- A switch box has a front wall of 1.5 mm steel that stands free at its top edge. A mechanism screwed to that wall pushes it inward when the switch is worked.
- The part sits under the hinged cover and backs up the wall from inside while the cover is shut.
- Datum: the cover's underside (1.5 mm steel), which rests on the wall's top edge, and the wall's inner face.
- Load: 150 N inward from the wall, possibly all on one tie.
- The cover swings about a hinge on the opposite wall, so the part must find its way inside the wall each time, without jamming.
- Painted with the cover; indoors, dry. Two in each box, 3,000 a year.

A small folded angle is enough: a foot under the cover and a short leg down inside the wall. It is 1.5 mm DC01, the cover's own grade and thickness, so it spot-welds to it easily; laser cut, 20 mm wide and bent once.

The leg leans 10 degrees away from the wall. Its tip, about 12.5 mm below the cover, therefore comes down some 2.4 mm clear of the wall and leads the bend into place. The wall meets the tie at the bend, where about 0.7 mm of play remains when shut.

That contact lies only 3 mm below the cover, so the leg hardly bends: 150 N x 3 mm over 7.5 mm³ is 60 MPa. The foot reaches about 17 mm in from the wall, which leaves a flat for the weld electrodes.

The model, in OpenSCAD:

```openscad
// Wall tie. Under the cover: its sloping leg drops inside the front wall, and its bend takes the mechanism's thrust.
// The cover's underside is z = 0; the wall's inner face is y = -0.3, and the foot points to +y.

$fn = 96;

SHEET = 1.5;
END_FLANGE = 16;
TIE_W = 20;
LEG = 12;
LEG_ANGLE = -80;

function polar(r, angle) = r * [cos(angle), sin(angle)];

function arc(centre, r, from, to, n = ceil($fn / 3)) =
    [for (i = [0 : n]) centre + polar(r, from + (to - from) * i / n)];

knee = [SHEET / 2, -SHEET / 2];

// A strip bent at the knee, from a level flange to a leg at the given angle. Its inside radius is t.
module bent(knee, flange, leg, angle, t, width) {
    r = 1.5 * t;  // of the centre line
    centre = knee + [r / tan(-angle / 2), -r];
    normal = angle + 270;  // out of the leg's outer face
    flange_end = knee + [flange, 0];
    leg_end = knee + polar(leg, angle);

    rotate([90, 0, 90])
        linear_extrude(height = width, center = true)
            polygon(concat(
                [flange_end + [0, t / 2]],
                arc(centre, r + t / 2, 90, normal),
                [leg_end + polar(t / 2, normal), leg_end - polar(t / 2, normal)],
                arc(centre, r - t / 2, normal, 90),
                [flange_end - [0, t / 2]]
            ));
}

bent(knee, END_FLANGE, LEG, LEG_ANGLE, SHEET, TIE_W);
```
